- The moving arm of a worn hip joint: takes torque from a spring's hub to the thigh bar.
- Datum: hip axis and the arm's motor-side plane; depths run away from the motor, the arm points to 270°, counted anticlockwise as seen from the motor.
- Spring: hub face 0.9 in front; four 5.52 mm bushes on 12.5 mm, first at 83°, heads 0.9 thick with their outer faces at depth 3.7. Its rim has a 22° notch at 320°, 3 deep, to limit twist to ±6°.
- PTFE ring, 70 to 85 mm, 0.8 thick, cut back to 76.5 mm over 24° at the notch; the front lands on it under a side load.
- Storage spring: face at depth 6.8; two 4 mm dowels, 8 apart, at radius 45.5; 15 N m.
- Encoder magnet: 4 x 3 mm on the axis, outer face at depth 3.7.
- Thigh bar: 8 thick, under 13 wide, on a 4 mm pin at radius 64.5, depth 15.5; swings 30° outward.
- Housing stops meet flanks 25 mm apart.
- Torque 65 N m; cuff 0.3 m from the axis. 20 yearly.

The arm has to be light and stiff in a shape with features on both faces, so it is milled from 7075-T6 plate and anodised. An 85 mm disc, 4 mm thick, covers the PTFE ring. Four 0.9 mm bosses touch the spring's hub and keep the disc off its arms. A 21 mm recess at the back takes the bush heads; the magnet's pocket stops 0.7 mm short of the front.

A lug 10° wide in the 22° notch gives exactly ±6°.

A rib from radius 38 outward brings the back to 6.8 mm, where the storage spring seats, and stiffens the fork's root. The dowels press into 3.98 mm holes.

At 65 N m the cuff pushes with 217 N. About the pin that is 51 N m, or 2.7 kN on each 6 mm cheek: 112 MPa in the eye. The fork itself bears more: 185 MPa at the motor's lasting 32 N m, so 376 MPa at 65 N m, three quarters of the plate's yield strength of about 500. The fork is 13 mm wide inside, and its floor slants by 30° to let the bar swing. A 4.76 mm blend joins it to the rib.

The model, in CadQuery:

```python
"""Output link.

z = 0 is the arm's motor-side plane and z points at the motor, so the brief's depths are negative here.
The stations named _Z count from elsewhere: the housing's motor end. HUB_ANGLE, LUG_ANGLE and LINK_ANGLE
are the housing's too, with the arm at 265 degrees, so each is 5 degrees less than in the brief; LINK_TURN makes up for it.
"""

import math
import cadquery as cq

PRESS = 0.02  # interference of a pin or bush
BOND = 0.03  # play of a seat that takes retaining compound
ROLLER_W = 5
CAP_LIP = 0.9
CASE_L = 34
SHOULDER_DEPTH = 12
SHOULDER_T = 5.5
FELT_GAP = 0.9
FLANGE_H = 5.3
SPRING_T = 8
SPRING_RIM_BORE = 77.5
HUB_PCD, HUB_SCREWS, HUB_ANGLE = 12.5, 4, 78
LUG_ANGLE = 315
LUG_SPAN = 10
LUG_H = 3.5
BUSH_D = 5.5
BUSH_HEAD_T = 0.9
LINK_D, LINK_T, LINK_ANGLE = 85, 4, 265
LINK_BOSS_D, LINK_GAP = 7.2, 0.9
ARM_W, ARM_TIP, ARM_BEND = 25, 69.5, 12
ARM_ROOT = 1.7  # cutter radius where the arm leaves the disc
EYE_R, EYE_DEPTH, EYE_HOLE, CHEEK_T = 5, 15.5, 4, 6  # the hinge's pin is fast in these eyes, and the thigh bar turns on it
FORK_FLOOR, ABDUCTION, CHEEK_ROOT = 6.5, 30, 3.05  # the floor slants, so that a thigh bar 8 thick swings outward by that angle
RIB_START = 38  # a rib behind the arm seats the storage spring's outer end and stiffens the fork's root
FORK_BLEND = 4.76  # the ball cutter's radius; the fork bears 185 MPa at the motor's lasting 32 N m, with the cuff 0.3 m from the axis
LINK_RECESS_D = 21  # for the heads of the bushes
ENCODER_MAGNET_D, ENCODER_MAGNET_T, MAGNET_GAP = 4, 3, 0.8
SPIRAL_W = 15
ANCHOR_R = 45.5
ANCHOR_PITCH = 8
PIN_D = 4
SPIRAL_CLEAR = 0.7  # from the storage spring to the housing's back wall
COVER_L = 29
COVER_BACK_T = 2
POST_CLEAR = 0.1  # from the storage spring's face to the encoder's board
ENCODER_T = 1
CHIP_T = 1.2
ROLLER_Z = -SHOULDER_DEPTH - SHOULDER_T - ROLLER_W
CAP_Z = ROLLER_Z - CAP_LIP
FLANGE_Z = CAP_Z - FELT_GAP
SPRING_Z = FLANGE_Z - FLANGE_H
LINK_Z = SPRING_Z - SPRING_T - LINK_GAP
COVER_Z = -CASE_L
COVER_DEPTH = COVER_L - COVER_BACK_T
SPIRAL_Z = COVER_Z - COVER_DEPTH + SPIRAL_CLEAR + SPIRAL_W
ENCODER_Z = SPIRAL_Z + POST_CLEAR
MAGNET_Z = ENCODER_Z + ENCODER_T + CHIP_T + MAGNET_GAP
BUSH_Z = MAGNET_Z + BUSH_HEAD_T
RIB_FACE, RECESS_FACE, MAGNET_FLOOR = (z - LINK_Z for z in (SPIRAL_Z, BUSH_Z, MAGNET_Z + ENCODER_MAGNET_T))
LINK_TURN = LINK_ANGLE - 270


def polar(radius, angle):
    return (radius * math.cos(math.radians(angle)), radius * math.sin(math.radians(angle)))


def sector(inside, outside, middle, span):
    """Part of a ring between two diameters, with radial ends."""
    first, last = middle - span / 2, middle + span / 2
    return (
        cq.Workplane("XY")
        .moveTo(*polar(inside / 2, first))
        .lineTo(*polar(outside / 2, first))
        .threePointArc(polar(outside / 2, middle), polar(outside / 2, last))
        .lineTo(*polar(inside / 2, last))
        .threePointArc(polar(inside / 2, middle), polar(inside / 2, first))
        .close()
    )


def link_plate(depth):
    arm = cq.Workplane("XY").center(0, -ARM_TIP / 2).rect(ARM_W, ARM_TIP).extrude(-depth)
    return (
        cq.Workplane("XY")
        .circle(LINK_D / 2)
        .extrude(-depth)
        .union(arm)
        .edges("|Z")
        .edges(">>Y[1]")
        .fillet(ARM_ROOT)
    )


ANCHOR_HOLES = [(side * ANCHOR_PITCH / 2, -ANCHOR_R) for side in (-1, 1)]
EYE_Y = EYE_R - ARM_TIP
RIB_SECTION = [(side * (ARM_W / 2 + LINK_T + z), z) for side, z in ((-1, 0), (-1, RIB_FACE), (1, RIB_FACE), (1, 0))]  # its flanks run at 45 degrees into the arm's back edges

back, inner = -LINK_T, EYE_Y + EYE_R

# fork for the thigh bar's passive sideways hinge, blended into the rib and trimmed to the arm's width
rib = (
    cq.Workplane("XZ", origin=(0, -RIB_START, 0))
    .polyline(RIB_SECTION)
    .close()
    .extrude(-EYE_Y - RIB_START)
)
link = (
    cq.Workplane("YZ")
    .center(EYE_Y, -EYE_DEPTH)
    .moveTo(EYE_R, 0)
    .threePointArc((0, -EYE_R), (-EYE_R, 0))
    .lineTo(-EYE_R, EYE_DEPTH + 2 * FORK_BLEND)
    .lineTo(EYE_R, EYE_DEPTH + 2 * FORK_BLEND)
    .close()
    .extrude(ARM_W, both=True)
    .union(rib)
    .edges(cq.selectors.BoxSelector((1 - ARM_W, inner - 0.01, RIB_FACE - 0.01), (ARM_W - 1, inner + 0.01, -0.01)))
    .fillet(FORK_BLEND)
    .union(link_plate(LINK_T))
    .intersect(link_plate(EYE_DEPTH + 2 * EYE_R))
)
bend = (
    cq.Workplane("YZ")
    .center(ARM_BEND - ARM_TIP, -ARM_BEND)
    .moveTo(0, ARM_BEND)
    .threePointArc(polar(ARM_BEND, 135), (-ARM_BEND, 0))
    .lineTo(-ARM_BEND, ARM_BEND)
    .close()
    .extrude(ARM_W, both=True)
)
slot = (
    cq.Workplane("XY")
    .box(ARM_W - 2 * CHEEK_T, EYE_DEPTH, 4 * EYE_R)
    .edges("|Z")
    .fillet(CHEEK_ROOT)
    .translate((0, FORK_FLOOR - EYE_DEPTH / 2, 0))
    .rotate((0, 0, 0), (1, 0, 0), 90 - ABDUCTION)
    .translate((0, EYE_Y, -EYE_DEPTH))
)
eye_hole = cq.Workplane("YZ").center(EYE_Y, -EYE_DEPTH).circle(EYE_HOLE / 2).extrude(ARM_W, both=True)
stop_lug = sector(SPRING_RIM_BORE, LINK_D, LUG_ANGLE - LINK_TURN, LUG_SPAN).extrude(LUG_H)
link = link.cut(bend).cut(slot).cut(eye_hole).union(stop_lug)

# hub, with the pocket of the encoder's magnet
bosses = (
    cq.Workplane("XY")
    .polarArray(HUB_PCD / 2, HUB_ANGLE - LINK_TURN, 360, HUB_SCREWS)
    .circle(LINK_BOSS_D / 2)
    .extrude(LINK_GAP)  # keep the disc off the spring's arms
)
recess = cq.Workplane("XY", origin=(0, 0, back)).circle(LINK_RECESS_D / 2).extrude(RECESS_FACE - back)
magnet_pocket = cq.Workplane("XY", origin=(0, 0, back)).circle(ENCODER_MAGNET_D / 2 + BOND).extrude(MAGNET_FLOOR - back)
link = (
    link.union(bosses)
    .copyWorkplane(cq.Workplane("XY", origin=(0, 0, LINK_GAP)))
    .polarArray(HUB_PCD / 2, HUB_ANGLE - LINK_TURN, 360, HUB_SCREWS)
    .hole(BUSH_D)
    .cut(recess)
    .cut(magnet_pocket)
    .copyWorkplane(cq.Workplane("XY"))
    .pushPoints(ANCHOR_HOLES)
    .hole(PIN_D - PRESS)
)

result = link
```
